- What it does: screws into the rod of a small air cylinder and lifts a glue valve's tappet, but only for the last part of the stroke.
- Datum: the rod's end face, valve shut; z up, in mm.
- Rod: 8 diameter, M4 thread 8 deep.
- Tappet: bore 5.1, top at z −4, crossed by a fixed 2 mm pin at z −7.
- Motion: the rod rises 5, and the tappet must rise 2 of them. With the rod down, the tappet must also be free to rise 2.5 and then be stopped.
- Spring: 4.7 outside, inside the tappet; it bears on the stem's end at z −13 with 14 N.
- Greatest pull: 53 N.
- 300 a year.

Lost motion of 5 − 2 = 3 mm comes from a slot that the cross pin slides in. The slot runs from z −11 to −3.25. The pin, of 1 mm radius, therefore meets its lower end after 3 mm, and has 2.75 mm above.

The upward stop is a collar instead, 8 mm across and 1.5 thick. Its underside is 2.5 mm above the tappet, so it touches before the pin reaches the slot's end. The same collar seats against the rod.

The shank is 5.0 mm for the 5.1 bore. Beside the 2.5 mm wide slot, 7.7 mm² of metal is left, and 6.5 mm² in the relief behind the M4 thread: 53 / 6.5 = 8 MPa. A 2 mm bridge closes the slot below and gives the spring its seat.

I turn it from bright stainless 303 bar and mill the slot. The M4 stud is 7 long, so it does not bottom, and has a relief at its root.

The model, in CadQuery:

```python
"""Tappet stem; z up, with the rod's end face, valve shut, at z = 67.5 (STEM_TOP)."""

import cadquery as cq

VALVE_STROKE, PIN_LIFT = 5, 2  # the rod's stroke, and how much of it lifts the tappet
STEM_D = 8
STEM_TOP = 67.5
TAPPET_TOP = 63.5
SHANK_D = 5
SHANK_LOW = 54.5
CROSS_PIN = 2
CROSS_Z = 60.5
OVERRUN = 2.5
PITCH = {3: 0.5, 4: 0.7, 5: 0.8, 6: 1, 8: 1.25}
RELIEF = 1.6


def stud(m, length, shoulder, way):
    """A turned thread's profile, from its shoulder's relief to the axis at its tip."""
    r, root = m / 2, m / 2 - 0.8 * PITCH[m]
    return [(x, shoulder + way * z) for x, z in ((root, 0), (root, RELIEF), (r, RELIEF), (r, length - r + root), (root, length), (0, length))]


STEM_SLOT_B = 2.5
STEM_SLOT = (CROSS_Z - VALVE_STROKE + PIN_LIFT + (STEM_SLOT_B - CROSS_PIN) / 2, CROSS_Z + OVERRUN)


def make_tappet_stem():
    """Its slot takes the tappet along for the last of the stroke only."""
    r, collar = SHANK_D / 2, TAPPET_TOP + OVERRUN
    low, high = STEM_SLOT
    stem = (
        cq.Workplane("XZ")
        .polyline([(0, SHANK_LOW), (r - 0.3, SHANK_LOW), (r, SHANK_LOW + 0.3), (r, collar), (STEM_D / 2, collar), (STEM_D / 2, STEM_TOP),
                   *stud(4, 7, STEM_TOP, 1)])
        .close()
        .revolve(360, (0, 0, 0), (0, 1, 0))
    )
    slot = (
        cq.Workplane("YZ", origin=(0, 0, (low + high) / 2))
        .slot2D(high - low + STEM_SLOT_B, STEM_SLOT_B, 90)
        .extrude(SHANK_D, both=True)
    )
    return stem.cut(slot)


result = make_tappet_stem()
```
